Water enters a firefighting robot through this short pipe, between the hose inlet outside the stern and the main valve inside. 60 a year.

Take the valve's rear face as zero and measure backward. The valve has a 62 mm bore and a G2 1/2 socket, 25 mm deep. The stern is a 4 mm plate with its outer face at 110 mm and a 79 mm hole; a 1.6 mm gasket lies on it. Outside, the hose inlet begins at about 125 mm with a G2 1/2 socket, 31 mm deep. The pipework ahead of the valve is welded, so these lengths vary by some millimetres, yet the pipe must be held firmly to the stern.

Two G1/4 fittings tap the water: one on top at 45 mm and one underneath at 20 mm.

Flow is 40 L/s, test pressure 12 bar. The pipe stays wet, and has to be tightened with a spanner.

Length error from welding is the main problem, so the rear thread is long: 68 mm of G2 1/2, and 6 mm of run-out. Two back nuts on it clamp the stern plate wherever it falls, and the rest enters the hose inlet by 26 mm. The front thread is 32 mm long, 22 of them in the valve.

The bore is 62 mm like the valve's, so there is no step in water moving at 13 m/s.

Between the threads the pipe is 78 mm across, which still passes the stern's hole. Its 8 mm wall gives each G1/4 port six turns of thread; a thin pipe would need welded bosses. Two flats, 75 mm apart and 24 mm long, take the spanner.

It is turned from 304 hollow bar, which stands constant wetting without a coating. Pressure hardly matters: under the thread about 5 mm of wall remain, and 12 bar makes 1.2 × 31/5 = 7 MPa.

The model, in build123d:

```python
"""Inlet pipe. z = 0 is its front end, 22 mm inside the valve's rear face; z points backward and x up. HULL_L, VALVE_Y, INLET_Y, TEE_Y and PIPE_DRAINS count from the robot's nose."""

import math
from build123d import *

BELOW = (Align.CENTER, Align.CENTER, Align.MAX)
ABOVE = (Align.CENTER, Align.CENTER, Align.MIN)
G14 = 13.157
G212 = 75.184
HULL_L = 1340
GASKET_SET = 1.6
VALVE_Y, VALVE_L, VALVE_THREAD = 1160, 140, 22
INLET_Y, TEE_Y = VALVE_Y + VALVE_L / 2 - VALVE_THREAD, 1275
PIPE_DRAINS = (1060, 1250)
BACK_NUT_T, INLET_THREAD, INLET_FLATS = 10, 68, 75


def outline(points, plane=Plane.XY):
    """A face through (x, y) corners; a third number rounds that corner or, if negative, chamfers it."""
    spots, corners = [Vector(*p[:2]) for p in points], []
    for k, (spot, point) in enumerate(zip(spots, points)):
        size = point[2] if len(point) > 2 else 0
        back, on = (spots[k - 1] - spot).normalized(), (spots[(k + 1) % len(spots)] - spot).normalized()
        angle = math.radians(back.get_angle(on)) / 2
        if size > 0:
            corners.append([spot + back * size / math.tan(angle), spot + (back + on).normalized() * size * (1 / math.sin(angle) - 1), spot + on * size / math.tan(angle)])
        else:
            corners.append([spot - back * size, spot - on * size] if size else [spot])
    edges = []
    for corner, following in zip(corners, corners[1:] + corners[:1]):
        if len(corner) > 1:
            edges.append((Edge.make_three_point_arc if len(corner) == 3 else Edge.make_line)(*corner))
        if (following[0] - corner[-1]).length > 1e-6:
            edges.append(Edge.make_line(corner[-1], following[0]))
    return plane * Face(Wire(edges))


def half(points):
    """Half section of a round piece, as (diameter, z) corners."""
    return outline([(p[0] / 2, *p[1:]) for p in points], Plane.XZ)


def sink(d, depth):
    Cylinder(d / 2, depth, align=BELOW, mode=Mode.SUBTRACT)


def at(point, way, x_dir=None):
    """A place whose z axis points along way."""
    return Location(Plane(point, x_dir=x_dir, z_dir=way))


BREECHING_Y = HULL_L + GASKET_SET + BACK_NUT_T + 3
INLET_L = BREECHING_Y + 26 - INLET_Y

plain = INLET_L - INLET_THREAD - 6
with BuildPart() as pipe:
    revolve(half([(62, 0), (G212, 0, -1.6), (G212, 32), (78, 34), (78, plain - 2), (G212, plain), (G212, INLET_L, -1.6), (62, INLET_L)]), Axis.Z)
    with Locations(at((39, 0, TEE_Y - INLET_Y), (1, 0, 0)), at((-39, 0, PIPE_DRAINS[1] - INLET_Y), (-1, 0, 0))):
        sink(G14, 14)  # on top the feed of the sprinklers, upstream of the valve, and underneath the drain
    with Locations(*[at((0, y * INLET_FLATS / 2, TEE_Y - INLET_Y), (0, y, 0), (1, 0, 0)) for y in (-1, 1)]):
        Box(40, 24, 4, align=ABOVE, mode=Mode.SUBTRACT)  # spanner flats

result = pipe.part
```
